- Houses the control board of a radio-controlled carrier, on a deck inside the hull. Damp, dust, vibration.
- Datum: the board's centre. Board 126 x 86 x 1.6 mm, with 3.2 mm holes at (±58, ±38) and (11, ±19), for 2.9 mm tapping screws 9.5 long.
- Ten leads of 6 mm, five to each long side at 22 mm pitch. Their plugs are bigger than the leads and go in from above. Each lead has a slit rubber seal, 14 mm square.
- A flat lid closes it on a 2 mm foam gasket, to be squeezed by 30%. Four 2.9 mm screws at (±72, ±50). The lid has 3 mm spigots inside the rim.
- Deck screws: two M5 at (0, ±65).
- Free deck space: 160 x 290 mm.
- 100 a year.

A hundred boxes a year won't pay for a mould, so I print it in PA12 powder. That also lets bosses, ribs and feet grow from one piece without draft.

The leads decide the shape. Plugs can't pass a tight hole, so each long wall has five notches, 14 x 14 mm, open at the top. The lead is plugged in with the lid off and laid into its notch with its seal, and the gasket closes the row.

The case is 156 x 112 x 42 mm with 3 mm walls. The extra length beyond the board makes room for the lid's bosses at the corners. Six posts hold the board 11 mm up, with 2.3 mm pilots for the tapping screws.

Screws alone would crush the foam unevenly. Four ribs inside the long walls rise to 40.4 mm; the lid's spigots land on them when the gasket is down to 1.4 mm. A 4 mm foot strip across the base takes the two deck screws.

The part in CadQuery (millimetres):

```python
"""Control box. The origin lies below the board's centre, on the case's underside."""

import math
import cadquery as cq

CLEAR = {5: 5.5, 6: 6.6, 8: 9, 10: 11, 12: 13}
FOOT_T = 4
DECK_UNITS = {
    "Controller": ((160, 100, 60), [(-400, -200), (-400, 200)], [(x, y) for x in (-88, 88) for y in (-35, 35)]),
    "Contactor": ((56, 60, 66), [(-535, 0)], [(-19, -40), (19, 40)]),
    "Main fuse": ((76, 34, 34), [(-280, -120)], [(-47, 0), (47, 0)]),
    "Fuse box": ((100, 50, 36), [(-260, 106)], [(0, -34), (0, 34)]),
    "Converter": ((64, 70, 30), [(-280, 0)], [(-41, 0), (41, 0)]),
    "Safety relay": ((44, 100, 40), [(-186, 0)], [(0, -66), (0, 66)]),
    "Control box": ((156, 112, 42), [(-416, 0)], [(0, -65), (0, 65)]),
}
CASE = DECK_UNITS["Control box"][0]
CASE_WALL = 3
BOARD_Z = 11
BOARD_HOLES = [(x, y) for x, reach in ((-58, 38), (11, 19), (58, 38)) for y in (-reach, reach)]
LID_HOLES = [(x, y) for x in (-72, 72) for y in (-50, 50)]
LID_GAP = 1.4
LID_SPIGOT = 3
CASE_BOSS = 5
LID_RESTS = [(x, y) for x in (-60, 60) for y in (-52, 52)]  # the lid's spigots land on these ribs when the gasket is squeezed by 30%
CABLE_SEAL = 14  # each lead is plugged in with the lid off, and laid with its slit seal in a notch of the wall
PLUGS = {name: (22 * (k % 5 - 2), 32 * (-1 if k < 5 else 1)) for k, name in enumerate(
    ("receiver", "left controller", "supply", "left brake", "battery", "stop", "contactor", "right controller", "right brake", "engine"))}


def plate(length, width, thickness, corner):
    """A centred rectangle on z = 0, with rounded corners."""
    return cq.Workplane("XY").rect(length, width).extrude(thickness).edges("|Z").fillet(corner)


length, width, height = CASE
feet = DECK_UNITS["Control box"][2]
foot = (
    plate(24, width + 34, FOOT_T, 5)
    .faces(">Z").workplane(origin=(0, 0, 0))
    .pushPoints(feet).hole(CLEAR[5])
)
cavity = plate(length - 2 * CASE_WALL, width - 2 * CASE_WALL, height, 3).translate((0, 0, CASE_WALL))
piece = plate(length, width, height, 6).union(foot).cut(cavity)

for holes, top, boss in ((LID_HOLES, height, CASE_BOSS), (BOARD_HOLES, BOARD_Z, 3.7)):
    piece = piece.union(cq.Workplane("XY").pushPoints(holes).circle(boss).extrude(top))
    piece = piece.cut(cq.Workplane("XY", origin=(0, 0, top)).pushPoints(holes).circle(1.15).extrude(-9))

piece = piece.union(
    cq.Workplane("XY").pushPoints(LID_RESTS).rect(4, 3).extrude(height + LID_GAP - LID_SPIGOT)
)
notches = (
    cq.Workplane("XY", origin=(0, 0, height))
    .pushPoints([(x, math.copysign(width / 2, y)) for x, y in PLUGS.values()])
    .rect(CABLE_SEAL, 3 * CASE_WALL)
    .extrude(-CABLE_SEAL)
)

result = piece.cut(notches)
```
